- Holds the satellite antenna's mast upright on one arm of a drone.
- Datum: the arm's axis; z up, y across.
- Arm: a round 40 mm metal spigot, with 27 mm of free length.
- A matching strap closes round the spigot from below, tapped M3 at y = ±27.5. Its lugs stop 0.5 mm under the axis.
- Mast: a 6 mm rod, whose lower end sits at z = 24.
- Load: 62 g of antenna and seat centred at z = 130, at 3 g, so 1.8 N sideways, with constant vibration.
- The mast must be able to point straight up whatever the spigot's small errors.
- Rain and washing.
- 200 a year.

At 200 a year a casting die or a special profile wouldn't pay, so the foot is milled from 6061-T6 flat bar.

It is the upper half of a clamp, 10 mm long on the arm, with a 3 mm wall round the 40 mm spigot. Being a clamp, it can be turned until the mast is upright across the arm and then tightened. Turning can't correct a slope of the spigot along the arm. For that the mast has 0.1 mm of play in its 12 mm deep hole, so it can be leaned up to 0.5° either way and held upright while the glue sets. The lugs are 5.5 mm thick, with clearance holes for the strap's M3 screws. Each half stops 0.5 mm short of the axis, so the screws pull on the spigot before the lugs can meet.

A boss 14 mm wide rises to z = 36. It has a blind 6.1 mm hole, 12 mm deep, which is two mast diameters of bonded length. The mast's moment is only 1.8 N x 0.094 m = 0.17 N·m. Almost 3 mm of metal stays under the hole.

The part in CadQuery (millimetres):

```python
"""Mast foot."""

from math import hypot, radians, tan
import cadquery as cq

CLEAR = {3: 3.4, 4: 4.5, 5: 5.5}
SPIGOT_D = 40
MAST_FOOT_Z = 24
FOOT_W = 10
FOOT_D = 46
FOOT_TOP = 36
FOOT_BOSS, FOOT_LUG, FOOT_SCREW, FOOT_GAP, FOOT_FILLET = 14, (63, 5.5), 27.5, 1, 3.1  # two halves, drawn together by a screw at each side
MAST_SEAT = 6.1


def drilled(d, depth):
    """A blind hole down from z = 0, with the drill's point."""
    return (
        cq.Workplane("XZ")
        .polyline([(0, 0), (d / 2, 0), (d / 2, -depth), (0, -depth - d / 2 * tan(radians(20)))])
        .close()
        .revolve(360, (0, 0), (0, 1))
    )


def mast_clamp(hole):
    """Half of the clamp, across the arm, with a lug at each side and a boss for the mast."""
    width, thick = FOOT_LUG
    lugs = cq.Workplane("XY").box(FOOT_W, width, FOOT_GAP + 2 * thick)
    boss = cq.Workplane("XY").box(FOOT_W, FOOT_BOSS, FOOT_TOP, centered=(True, True, False))
    half = (
        cq.Workplane("YZ")
        .circle(FOOT_D / 2)
        .extrude(FOOT_W / 2, both=True)
        .union(lugs)
        .union(boss)
        .edges("|X")
        .filter(lambda e: e.Center().z > 1 and abs(hypot(e.Center().y, e.Center().z) - FOOT_D / 2) < 0.01)
        .fillet(FOOT_FILLET)
    )
    bore = cq.Workplane("YZ").circle(SPIGOT_D / 2).extrude(FOOT_W, both=True)
    below = (
        cq.Workplane("XY", origin=(0, 0, FOOT_GAP / 2))
        .rect(2 * FOOT_W, 2 * width)
        .extrude(-width)
    )
    screws = (
        cq.Workplane("XY")
        .pushPoints([(0, -FOOT_SCREW), (0, FOOT_SCREW)])
        .circle(hole / 2)
        .extrude(FOOT_D / 2, both=True)
    )
    return half.cut(bore).cut(below).cut(screws)


def make_mast_foot():
    seat = drilled(MAST_SEAT, FOOT_TOP - MAST_FOOT_Z).translate((0, 0, FOOT_TOP))
    return mast_clamp(CLEAR[3]).cut(seat)


result = make_mast_foot()
```
